We need the piece that hangs a NEMA 17 stepper motor on a printer's frame. Take the motor's axis and mounting face as datum, z up.

- Motor: 42.3 mm square, 40 mm long, below the face. Pilot 22 mm across, 2 mm high. Four M3 threads, 5 mm deep, on a 31 mm square.
- Cable socket: on the -y side, 16 mm wide and centred, its top at z = -31.4.
- On top of your piece sits a flat 42 mm square base with a 4 mm floor and a 22.3 mm opening over the pilot. Three M3 × 10 screws, and one M3 × 25 through a 15 mm sleeve on the floor, clamp both to the motor.
- Frame: flat face at x = -24. M4 screws at y = ±27.5, at z = -3, -18 and -33.

The unit weighs 380 g. A thumb pushes it towards the frame with 50 N, 35 mm to the side of the axis and 12 mm above the face. Air reaches 50 °C and the motor runs hotter. Quantity: 30,000 a year.

The load is small but the motor is warm, so I use glass-filled nylon, PA6-GF30. At 30,000 a year it is injection moulded in one piece.

The top plate is 2 mm thick. It matches the pilot's height, and all four screws reach 4 mm into the motor. The base's own opening clears the pilot, so the base lies flat even if the plate comes out a little thinner. A 22.3 mm opening centres the bracket on the pilot.

The frame side is one wall, 62.5 × 40 mm, with six 4.3 mm holes. It is 2.5 mm thick at the top and about 2.15 mm at the foot, because its inner face has 0.5° of draft. A slide forms the flat outer face and the holes.

Two side gussets join plate and wall, 0.35 mm clear of the motor. They are 2 mm thick at the plate and taper with the draft. Their diagonal lower edge passes above the cable socket.

Nylon creeps under the clamped screws, so preload after warm running has to be tested.

The part in CadQuery (millimetres):

```python
"""Bracket. z = 0 is its top face, 2 mm above the motor's mounting face; x = y = 0 is the motor's axis."""

from math import radians, tan
import cadquery as cq

M3_CLEAR = 3.4
M4_CLEAR = 4.3
EDGE = 0.3
BOLT_SQUARE = 31
PILOT_D = 22
PLATE_T, BRACKET_W, BRACKET_H, GUSSET_T = 2, 47, 40, 2
BRACKET_FRONT, BRACKET_BACK, FLANGE_T, FLANGE_W, FLANGE_R = 21.3, -24, 2.5, 62.5, 2
MOUNT_SPAN, MOUNT_PITCH, MOUNT_ROWS = 55, 15, 3
DRAFT, GUSSET_R = 0.5, 0.5
FLANGE_FACE = BRACKET_BACK + FLANGE_T
OPENING_D = PILOT_D + EDGE

half, taper = BRACKET_W / 2, tan(radians(DRAFT)) * BRACKET_H

# plate and gussets
bracket = (
    cq.Workplane("YZ")
    .workplane(offset=BRACKET_BACK)
    .polyline([
        (0, 0),
        (half, 0),
        (half - taper, -BRACKET_H),
        (half - GUSSET_T + taper, -BRACKET_H),
        (half - GUSSET_T, -PLATE_T),
        (0, -PLATE_T),
    ])
    .mirrorY()
    .extrude(BRACKET_FRONT - BRACKET_BACK)
)

# the two flanges are one wall behind the motor
flanges = (
    cq.Workplane("XZ")
    .polyline([
        (BRACKET_BACK, 0),
        (FLANGE_FACE, 0),
        (FLANGE_FACE - taper, -BRACKET_H),
        (BRACKET_BACK, -BRACKET_H),
    ])
    .close()
    .extrude(FLANGE_W / 2, both=True)
    .edges("|X")
    .fillet(FLANGE_R)
    .faces("<X")
    .workplane(origin=(0, 0, -BRACKET_H / 2))
    .rarray(MOUNT_SPAN, MOUNT_PITCH, 2, MOUNT_ROWS)
    .hole(M4_CLEAR)
)

# upright corners between gussets and flanges
bracket = (
    bracket.union(flanges)
    .edges(cq.selectors.BoxSelector(
        (BRACKET_BACK, -half, -0.75 * BRACKET_H),
        (0, half, -0.25 * BRACKET_H),
    ))
    .fillet(GUSSET_R)
)

# slope of the gussets
slope = (
    cq.Workplane("XZ")
    .polyline([
        (FLANGE_FACE + GUSSET_R, -BRACKET_H),
        (BRACKET_FRONT, -BRACKET_H),
        (BRACKET_FRONT, -PLATE_T),
    ])
    .close()
    .extrude(BRACKET_W, both=True)
)

result = (
    bracket.cut(slope)
    .faces(">Z")
    .workplane(origin=(0, 0, 0))
    .hole(OPENING_D)
    .rarray(BOLT_SQUARE, BOLT_SQUARE, 2, 2)  # NEMA 17
    .hole(M3_CLEAR)
)
```
